We need a shaft that carries the cam of an indexer and takes the drive at either end. Measure along it from the cam's middle.

- Cam: 70 mm bore, 134 mm wide, 20 x 12 x 100 key, clamped by an M65 x 2 nut 14 mm wide.
- Bearings: two taper rollers, 50 x 110 x 29.25, cone back faces at 90.75 each side facing inwards, corner radius 2.5.
- Seals: 50 mm lips between 139 and 149.
- Drive: both ends 48 h6 with a 14 x 9 key, 80 mm long. The casing ends at 150; stay within 300 each side.

The shaft goes in from one side through a 110 mm bore and then the cam. Belt pull is 11.8 kN at 230, the torque peaks near 300 N m in normal work and at 2,120 N m in a jam, and the cam pushes along the shaft with 10 kN either way. It turns at 60 rpm in oil. Yearly need: 300.

Belt pull decides the strength. Taken right back to the bearing shoulder it gives 11,800 x 139 / 12,270 = 134 MPa in the 50 mm section, reversing every turn. I therefore use quenched and tempered 42CrMo4 and a ground R2 fillet, which still clears the bearing's 2.5 mm corner. A jam's 2,120 N m twists the 48 mm ends with 2,120,000 / 21,710 = 98 MPa, and their keys press on the keyway walls, which are 4.5 mm high, with 88,300 / (4.5 x 66) = 297 MPa. The steel yields at 650 MPa, so both hold.

The shaft is turned from bar, the keyways are milled and the seats ground. An 85 mm collar stops the cam on one side. The 69.99 mm cam seat ends 3 mm inside the cam's other face, so the nut clamps the cam and not the shaft. Everything on the nut side is smaller than 70 mm, so the shaft slides through the cam.

The bearing seats are 50.03 mm for a press fit. The seal tracks beyond them are 49.97 mm, so the cones pass over easily. The 48 mm ends run from 186 to 268 mm, with keyways open at the end. A grinding relief sits at the collar, and a thread relief between the nut's thread and the cam seat.

The part in CadQuery (millimetres):

```python
"""Input shaft. The cam slides onto its keyed seat, and the nut clamps it against the collar."""

import cadquery as cq

SLIP = 0.03
SNUG = 0.01
TIGHT = 0.03
EDGE, BREAK = 1.5, 1
LEAD = 1
LEAD_L = 3
RELIEF, RELIEF_W = 0.5, 2  # wheel relief at ground shoulders
BOX_HALF = 150
INPUT_BEARING = (50, 110, 29.25, 27, 23, 2.5)
SHAFT_SEAL = (50, 70, 10)
CAM_W = 134
CAM_BORE = 70
KEY_W = 20
KEY_H = 12
KEY_L = 100
KEY_SINK = 7.5
SHAFT_HALF, END_D, END_L, END_R = 268, 48, 82, 4
JOURNAL_R = 2
END_KEY_W, END_KEY_L, END_KEY_SINK = 14, 80, 5.5  # DIN 6885, open at the end, in line with the cam's key
COLLAR_D = 85
COLLAR_W = 15
NUT_THREAD = 65
SEAT_END = 3 - CAM_W / 2
THREAD_RELIEF = 5
RING_L = 30
RING_AT = BOX_HALF - RING_L
JOURNAL_AT = RING_AT - INPUT_BEARING[2]


def turned(*section):
    """Revolves a half section of (diameter, z) corners about z."""
    half = cq.Workplane("XZ").polyline([(d / 2, z) for d, z in section]).close()
    return half.revolve(360, (0, 0), (0, 1))


track, seat, neck = SHAFT_SEAL[0] - SLIP, INPUT_BEARING[0] + TIGHT, SHAFT_HALF - END_L
end = [(seat, JOURNAL_AT), (seat, RING_AT), (track, RING_AT), (track, neck - BREAK), (END_D, neck), (END_D, SHAFT_HALF), (0, SHAFT_HALF)]
shoulder = CAM_W / 2
shaft = turned(
    *[(d, -z) for d, z in reversed(end)],
    (NUT_THREAD - 2 * EDGE, -JOURNAL_AT), (NUT_THREAD, EDGE - JOURNAL_AT),
    (NUT_THREAD, SEAT_END - THREAD_RELIEF), (NUT_THREAD - 2 * EDGE, SEAT_END - THREAD_RELIEF),
    (NUT_THREAD - 2 * EDGE, SEAT_END),
    (CAM_BORE - 2 * LEAD, SEAT_END), (CAM_BORE - SNUG, SEAT_END + LEAD_L),
    (CAM_BORE - SNUG, shoulder - RELIEF_W), (CAM_BORE - 2 * RELIEF, shoulder - RELIEF_W),
    (CAM_BORE - 2 * RELIEF, shoulder),
    (COLLAR_D, shoulder), (COLLAR_D, shoulder + COLLAR_W), (NUT_THREAD, JOURNAL_AT), *end,
)
shaft = shaft.faces("<Z or >Z").edges().fillet(END_R)
shaft = (
    shaft.edges("%CIRCLE")
    .filter(lambda e: abs(abs(e.Center().z) - JOURNAL_AT) < 1e-4 and abs(e.radius() - seat / 2) < 1e-4)
    .fillet(JOURNAL_R)
)

cam_key = (
    cq.Workplane("YZ", origin=(CAM_BORE / 2 - KEY_SINK, 0, 0))
    .slot2D(KEY_L, KEY_W, 90)
    .extrude(KEY_H)
)
end_keys = (
    cq.Workplane("YZ", origin=(END_D / 2 - END_KEY_SINK, 0, 0))
    .pushPoints([(0, SHAFT_HALF), (0, -SHAFT_HALF)])
    .slot2D(2 * END_KEY_L, END_KEY_W, 90)
    .extrude(KEY_H)
)

result = shaft.cut(cam_key).cut(end_keys)
```
